A machine's coupling turns this shaft, which carries an encoder's code disc on a hub at its inner end. Measure from the encoder's mounting face, plus toward the coupling.

- Coupling: 8 mm bore; the shaft ends at +21. A set screw bears at +16, and the coupling must still slide off afterwards.
- Loads: 49 N sideways at +16; 29 N along the axis either way. Speed up to 5000 rpm.
- Two 608 bearings, 8 mm bore, from -3.5 to +3.5 and from -14.5 to -7.5. The front inner ring, 12.3 mm across, takes any push at its +3.5 end. The rear ring must slide on.
- Hub: 5 mm bore, 3 mm long, clamped by an M3 × 6 screw and 0.5 mm washer against a shim of 5 × 8 mm. The shim is 0.06 to 0.34 mm thick and seats at -14.8. Around it a wave washer of 8.2 × 12 mm, 0.6 mm high with a 0.3 mm shim, presses from the hub on the rear inner ring.
- Damp, dusty air.
- Quantity: 10,000 a year.

Damp air and ground fits point to stainless 303, which also turns well. Bending is mild: 49 N × 16 mm on 8 mm diameter gives 16 MPa at the front bearing.

The shaft is turned from both ends, then ground where things fit. The front seat is 8.004 mm for a light press. The rear journal is 7.98 mm, so its ring slides on with room for retaining compound. A 10 mm collar passes a push to the front ring, and a 0.8 mm relief beside it lets the wheel run out and the ring seat squarely.

The step for the shim has the same kind of relief. Behind it the 4.99 mm tail is 2.9 mm long. Even with the thinnest shim it ends 0.16 mm short of the hub's end, so the screw always clamps the hub and never the tail.

The coupling end has a flat 10 mm long and 0.7 mm deep. The set screw's burr stays below the 7.99 mm round.

The part in CadQuery (millimetres):

```python
"""Shaft, along z with its coupling end up. The encoder's mounting face lies at z = 38."""

import math

import cadquery as cq

FACE_Z = 38
SPIGOT_H = 5
PITCH = {2: 0.4, 3: 0.5}
RUN_OUT, MOUTH = 3.5, 0.3  # pitches drilled past a thread and chamfer at its mouth
SPIGOT_Z = FACE_Z + SPIGOT_H
BEARING_ID = 8
BEARING_W = 7
BEARING_SUNK = 1.5
JOURNAL_D = BEARING_ID - 0.02
PRESS_D = BEARING_ID + 0.004  # k5
SHOULDER_H = 4
FRONT_Z = SPIGOT_Z - BEARING_SUNK - BEARING_W
SHOULDER_Z = FRONT_Z - SHOULDER_H
REAR_Z = SHOULDER_Z - BEARING_W
HUB_BORE = 5
HUB_EDGE = 0.2
HUB_M = 3
HUB_SCREW_L = 6
SHIM_T = 0.3  # picked from 0.06 to 0.34 in steps of 0.02, and corrected once the bearings are bonded: it sets the gap between the code disc and the fixed mask that it turns past
WAVE_FITTED = 0.6
SHIM_Z = REAR_Z - WAVE_FITTED
SHAFT_D, TIP_Z, SHAFT_EDGE = 7.99, FACE_Z + 21, 0.3
FLAT_L = 10
FLAT_DEPTH = 0.7
COLLAR_D, COLLAR_T, COLLAR_FILLET = 10, 0.8, 0.8
TAIL_D, TAIL_L, RELIEF_D, TAIL_RELIEF_D, RELIEF_W = HUB_BORE - 0.01, 2.9, 7.6, 4.8, 0.8
COLLAR_Z, STEP_Z = FRONT_Z + BEARING_W, SHIM_Z + SHIM_T
TAIL_Z = STEP_Z - TAIL_L


def tapped_hole(m, depth):
    """A blind tapped hole down from z = 0: chamfer, thread, run-out and drill point."""
    core, drilled = (m - PITCH[m]) / 2, depth + RUN_OUT * PITCH[m]
    return (
        cq.Workplane("XZ")
        .polyline([(0, 0), (m / 2 + MOUTH, 0), (m / 2, -MOUTH), (m / 2, -depth), (core, -depth), (core, -drilled), (0, -drilled - 0.6 * core)])
        .close()
        .revolve(360, (0, 0, 0), (0, 1, 0))
    )


r, journal, top = SHAFT_D / 2, JOURNAL_D / 2, COLLAR_Z + COLLAR_T
bulge = COLLAR_FILLET * (1 - math.sqrt(0.5))
thread = tapped_hole(HUB_M, HUB_SCREW_L).rotate((0, 0, 0), (1, 0, 0), 180).translate((0, 0, TAIL_Z))
flat = (
    cq.Workplane("XY")
    .box(r, SHAFT_D, FLAT_L, centered=False)
    .translate((r - FLAT_DEPTH, -r, TIP_Z - FLAT_L))
)
shaft = (
    cq.Workplane("XZ")
    .moveTo(0, TAIL_Z)
    .lineTo(TAIL_D / 2 - HUB_EDGE, TAIL_Z)
    .lineTo(TAIL_D / 2, TAIL_Z + HUB_EDGE)
    .lineTo(TAIL_D / 2, STEP_Z - RELIEF_W)
    .lineTo(TAIL_RELIEF_D / 2, STEP_Z - RELIEF_W)
    .lineTo(TAIL_RELIEF_D / 2, STEP_Z)
    .lineTo(journal - HUB_EDGE, STEP_Z)
    .lineTo(journal, STEP_Z + HUB_EDGE)
    .lineTo(journal, FRONT_Z - RELIEF_W)
    .lineTo(PRESS_D / 2, FRONT_Z)
    .lineTo(PRESS_D / 2, COLLAR_Z - RELIEF_W)
    .lineTo(RELIEF_D / 2, COLLAR_Z - RELIEF_W)
    .lineTo(RELIEF_D / 2, COLLAR_Z)
    .lineTo(COLLAR_D / 2, COLLAR_Z)
    .lineTo(COLLAR_D / 2, top)
    .lineTo(r + COLLAR_FILLET, top)
    .threePointArc((r + bulge, top + bulge), (r, top + COLLAR_FILLET))
    .lineTo(r, TIP_Z - SHAFT_EDGE)
    .lineTo(r - SHAFT_EDGE, TIP_Z)
    .lineTo(0, TIP_Z)
    .close()
    .revolve(360, (0, 0, 0), (0, 1, 0))
    .cut(flat)
    .cut(thread)
)

result = shaft
```
